This plate carries a drive wheel's axle, its motor and the gears between them. 50 a year. Origin: the axle, at the plate's inner face; the motor lies toward −x.

- Above, at y = 81: a steel plate, 10 thick, with M8 × 25 bolts at x = −148, −85 and 85, and 6 mm dowels at ±25, all 10 mm out.
- Axle bearing: 52 × 15, from the inner face, stopped outward by this plate; the plate on the wheel's other side stops the axle inward, with 0.3 mm of play. A 32 mm gear boss meets the bearing from outside.
- Motor on the inner face at x = −130: pilot 40, four M8 threads on a 104 circle at 45°.
- Idler pin on the outer face at x = −70: spigot 12 × 4, M6 screw from outside.
- Closed gear cover outside, rim radius 49 round both end gears, M5 screws at x = 0 and −130, y = ±44. It crosses the motor screws.

The idler pin takes 2.7 kN; the wheel pushes 625 N sideways. The floor is at y = −75; keep 20 clear.

The gears only run well if their centres are right, so one plate holds all three: axle at 0, idler at 70 and motor at 130 mm. I mill it from 20 mm 6061-T6 in three set-ups: the outer face, the inner face, and the top edge for its bolt and dowel holes.

The 20 mm covers the 15 mm bearing seat plus a 5 mm shoulder. That shoulder stops the axle outward and takes the 625 N when the wheel pushes that way. Inward, the plate on the wheel's other side does so, and the axle floats 0.3 mm between the two. A 44 mm hole lets the gear's boss through.

The idler pin sits in a 12 mm recess, 4 mm deep, with an M6 thread behind it through the remaining 16 mm. The recess sets its position and the screw clamps its collar flat.

The gear cover's rim lies over the motor's screws, so their heads are sunk 8.5 mm, just under the surface. That leaves 11.5 mm of plate to clamp.

The outline follows the cover with 2 mm to spare. Its lower edge is at y = −51, 24 mm above the floor. The third bolt, at −148, holds up the motor's end.

CAD program (build123d, mm):

```python
"""Motor cheek."""

import math
from build123d import *

Y = Vector(0, 1, 0)
Z = Vector(0, 0, 1)
SIDES = (-1, 1)
WHEEL_D = 150
AXLE_Z = WHEEL_D / 2
WHEEL_BEARING = (25, 52, 15, 33.6)
CHEEK_T = 20
CHEEK_EYE = 44
CHEEK_HALF, CHEEK_EAR, CHEEK_SCREW_Y, CHEEK_DOWEL_Y, CHEEK_FAR_SCREW_Y = 95, 26, 85, 25, 148  # the ear's reach and height, then the bolts, dowels and far bolt, by their distance from the axle along x
MODULE = 2
WHEEL_TEETH = 35
IDLER_TEETH = 35
MOTOR_TEETH = 25
IDLER_Y = MODULE * (WHEEL_TEETH + IDLER_TEETH) / 2
MOTOR_Y = IDLER_Y + MODULE * (IDLER_TEETH + MOTOR_TEETH) / 2
IDLER_SPIGOT = (12, 4)
CASE_R = 49
CASE_WALL = 10
CASE_SCREWS = [(y, s * (CASE_R - CASE_WALL / 2)) for y in (0, MOTOR_Y) for s in SIDES]
MOTOR_CIRCLE = 104
MOTOR_PILOT = 40
MOTOR_SINK = 8.5
HOLDER_Z = 156
SEAT_PLAY = 0.02
PITCH = {3: 0.5, 4: 0.7, 5: 0.8, 6: 1, 8: 1.25, 10: 1.5, 12: 1.75}
CLEAR = {3: 3.4, 4: 4.5, 5: 5.5, 6: 6.6, 8: 9, 10: 11}


def polar(r, angle):
    return r * math.cos(math.radians(angle)), r * math.sin(math.radians(angle))


def circle_of(count, d, start=0):
    """Points evenly round a bolt circle."""
    return [polar(d / 2, start + 360 * k / count) for k in range(count)]


def boss(d, spots, way, length, mode=Mode.ADD):
    """A cylinder from each spot along way."""
    with Locations(*[Plane(tuple(Vector(s)), z_dir=way) for s in spots]):
        Cylinder(d / 2, length, align=(Align.CENTER, Align.CENTER, Align.MIN), mode=mode)


def holes(d, spots, way, depth, sink=0, point=False):
    """Holes from each spot along way, with a countersink of that size, or ending in the drill's point."""
    boss(d, spots, way, depth, Mode.SUBTRACT)
    cones = [(0, sink / 2, d / 2, (sink - d) / 2)] * bool(sink) + [(depth, d / 2, 0, 0.3 * d)] * point
    for down, r0, r1, high in cones:
        with Locations(*[Plane(tuple(Vector(s) + way * down), z_dir=way) for s in spots]):
            Cone(r0, r1, high, align=(Align.CENTER, Align.CENTER, Align.MIN), mode=Mode.SUBTRACT)


def tap_drill(d):
    return round(d - PITCH[d] + 0.01, 1)


def tapped(d, spots, way, depth):
    """Blind threads, drilled three pitches deeper."""
    holes(tap_drill(d), spots, way, depth + 3 * PITCH[d], point=True)
    holes(d, spots, way, depth)


def cheek(outline, screws, end_play=0):
    """A bearing plate about the axle, its inner face on z = 0 and y up."""
    top = HOLDER_Z - AXLE_Z
    with BuildSketch() as face:
        Polygon(*outline, align=None)
        fillet(face.vertices().filter_by(lambda v: v.Y < top - 1), 10)
    extrude(face.sketch, CHEEK_T, dir=Z)
    holes(WHEEL_BEARING[1] + SEAT_PLAY, [(0, 0, 0)], Z, WHEEL_BEARING[2] + end_play, sink=WHEEL_BEARING[1] + 1)
    holes(CHEEK_EYE, [(0, 0, 0)], Z, CHEEK_T)
    tapped(8, [(x, top, CHEEK_T / 2) for x in screws], -Y, 18)
    holes(6, [(s * CHEEK_DOWEL_Y, top, CHEEK_T / 2) for s in SIDES], -Y, 13, point=True)


top, low, far = HOLDER_Z - AXLE_Z, -CASE_R - 2, -MOTOR_Y - CASE_R - 2
bolts = [(x - MOTOR_Y, y, CHEEK_T) for x, y in circle_of(4, MOTOR_CIRCLE, 45)]
with BuildPart() as p:
    cheek([(far, top), (far, low), (32, low), (CHEEK_HALF, top - CHEEK_EAR), (CHEEK_HALF, top)], (-CHEEK_FAR_SCREW_Y, -CHEEK_SCREW_Y, CHEEK_SCREW_Y))
    holes(MOTOR_PILOT, [(-MOTOR_Y, 0, 0)], Z, CHEEK_T, sink=MOTOR_PILOT + 1)
    holes(CLEAR[8], bolts, -Z, CHEEK_T)
    holes(14, bolts, -Z, MOTOR_SINK)
    holes(6, [(-IDLER_Y, 0, CHEEK_T)], -Z, CHEEK_T)
    holes(IDLER_SPIGOT[0], [(-IDLER_Y, 0, CHEEK_T)], -Z, IDLER_SPIGOT[1])
    tapped(5, [(-x, y, CHEEK_T) for x, y in CASE_SCREWS], -Z, 12)

result = p.part
```
